- Holds three mains bars of a motor drive in place when a short circuit pushes them apart.
- Datum: middle of the strip's seat, on the front face of an insulating beam.
- Bars: copper, 40 wide and 5 thick, upright at x 0 and ±126. They lie on the beam.
- Beam: M4 threads at x ±63 and ±162. Free height on it: 10 above the datum, 24 below.
- An earthed sheet stands 22 in front of the beam.
- Voltage: 480 V between bars; 5.5 of air to metal parts.
- Force: at most 1 kN sideways on a bar, from 2 x 10⁻⁷ x 50,000² / 0.126 = 4 kN/m over 0.25 m. This assumes a crest of 50 kA; the plant's fuses should keep it lower.
- Number: 2,000 a year.

The strip has to touch live bars of three phases and tie them together, so it must insulate and be strong. Glass-mat laminate GPO-3 does both. A bar of 340 x 18 x 12 mm is sawn from sheet and notched on a router, with no mould to pay for at 2,000 a year.

Each notch is 41 mm wide, which gives the copper 0.5 mm of play at each side, and 5 mm deep, the bar's thickness. The strip thus lies flat on the beam and shuts the bars in.

In front of each bar 7 mm of laminate remains. If the screws took none of the 1 kN, this section of 7 x 18 mm would see 8 MPa of pull. The force acts 6 mm off its middle and adds 41 MPa of bending. The fault current is still to be tested.

Four M4 screws stand on both sides of every bar, their heads at least 12 mm from the copper.

CAD program (FreeCAD, mm):

```python
"""Clamp strip, in the drive's coordinates: the brief's datum is at (0, -270, 540), -y points to the front and z up."""

import FreeCAD as App
import Part
from FreeCAD import Vector


def both(*points):
    """Each point and its mirror image in the first coordinate."""
    return [(side * u, v) for u, v in points for side in (-1, 1)]


def row(count, pitch, middle=0):
    return [middle + (k - (count - 1) / 2) * pitch for k in range(count)]


SHEET = 2
BAR_W, BAR_T = 40, 5  # copper bars
CLEAR = {3: 3.4, 4: 4.5, 5: 5.5, 6: 6.6, 8: 9, 10: 11, 12: 13.5}
GROOVE_REAR = -232
BAY_REAR = GROOVE_REAR + SHEET
PHASE_X = row(3, 126)
INSULATOR_H = 40
MAINS_Y = BAY_REAR - INSULATOR_H  # the rear faces of the bars
STRIP, STRIP_T, STRIP_Z, STRIP_NOTCH = (340, 18), 12, 540, BAR_W + 1
STRIP_SCREWS = both((63, STRIP_Z), (162, STRIP_Z))

width, height = STRIP
bottom = STRIP_Z - height / 2

strip = Part.makeBox(width, STRIP_T, height, Vector(-width / 2, MAINS_Y - STRIP_T, bottom))
notches = [
    Part.makeBox(STRIP_NOTCH, BAR_T, height, Vector(x - STRIP_NOTCH / 2, MAINS_Y - BAR_T, bottom))
    for x in PHASE_X
]
holes = [
    Part.makeCylinder(CLEAR[4] / 2, STRIP_T, Vector(x, MAINS_Y, z), Vector(0, -1, 0))
    for x, z in STRIP_SCREWS
]

result = strip.cut(notches + holes)
Part.show(result)
```
